Below the iris of a microscope's condenser, a coloured or frosted glass disc can be put in the light. This part holds it there and comes off by hand to change it. Heights are from the iris's lower face.
- Iris: inside thread M36 x 0.75, 3.6 mm deep; its moving ring begins 3.7 mm above the face.
- Glass disc: 32 mm across, lying loose and level.
- Light: the open iris is 28 mm wide and must not be shaded.
- Room: 12.5 mm below the face, down to the lamp's collector, and 23.4 mm from the axis.
- Load: the disc's own weight.
- Surroundings: 5 to 40 °C, lamp below, wiped with 70% ethanol.
- Number: 2,000 a year.

A disc must lie in the beam without narrowing it, so the ring carries it only by its edge. The lip has a 29 mm opening: 1 mm wider than the open iris, yet it reaches 1.5 mm under the glass all round. It is 1 mm thick.

The pocket above it is 32.2 mm wide, which lets the disc drop in with 0.2 mm of play. It is 5.6 mm deep and open at the top, so the iris closes it once the ring is screwed in and the disc needs no clip.

The M36 x 0.75 thread ends 3.6 mm above the shoulder, 0.1 mm short of the iris's moving ring. A relief behind the thread lets the shoulder seat flat, and leaves a wall of (34.95 - 32.2) / 2 = 1.4 mm.

Below the shoulder a 39 mm rim, 3 mm high, is there for the fingers.

I turn the ring from aluminium 6061 bar; black anodising keeps stray light down.

The model, in FreeCAD:

```python
"""Filter ring. The iris's lower face, from which the brief counts heights, is at z = 107; up is +z."""

import FreeCAD as App
import Part
from FreeCAD import Vector

IRIS_THREAD = (36, 0.75)
IRIS_Z = (107, 116)
IRIS_GRIP = 3.6


def turned(*outline, edge=0.25):
    """Revolves an outline of (diameter, z) about z, and breaks its square outside edges."""
    p = [Vector(d / 2, 0, z) for d, z in outline]
    sense, points = sum(a.cross(b).y for a, b in zip(p, p[1:] + p[:1])), []
    for a, b, c in zip(p[-1:] + p, p, p[1:] + p[:1]):
        u, v = (b - a).normalize(), (c - b).normalize()
        square = edge and b.x and u.cross(v).y * sense > 0 and abs(u.dot(v)) < 0.1 and min((b - a).Length, (c - b).Length) > 2.2 * edge
        points += [b - u * edge, b + v * edge] if square else [b]
    profile = Part.Face(Part.makePolygon(points + points[:1]))
    return profile.revolve(Vector(0, 0, 0), Vector(0, 0, 1), 360)


def male(thread, tip, root):
    """Outline of an outside thread, from its tip to the relief at its shoulder."""
    d, pitch = thread
    end = root + max(1.5 * pitch, 1) * (1 if tip > root else -1)
    return [(d, tip), (d, end), (d - 1.4 * pitch, end), (d - 1.4 * pitch, root)]


z = IRIS_Z[0]

result = turned((29, z - 3), (39, z - 3), (39, z), *male(IRIS_THREAD, z + IRIS_GRIP, z)[::-1], (32.2, z + IRIS_GRIP), (32.2, z - 2), (29, z - 2), edge=0.15)
Part.show(result)
```
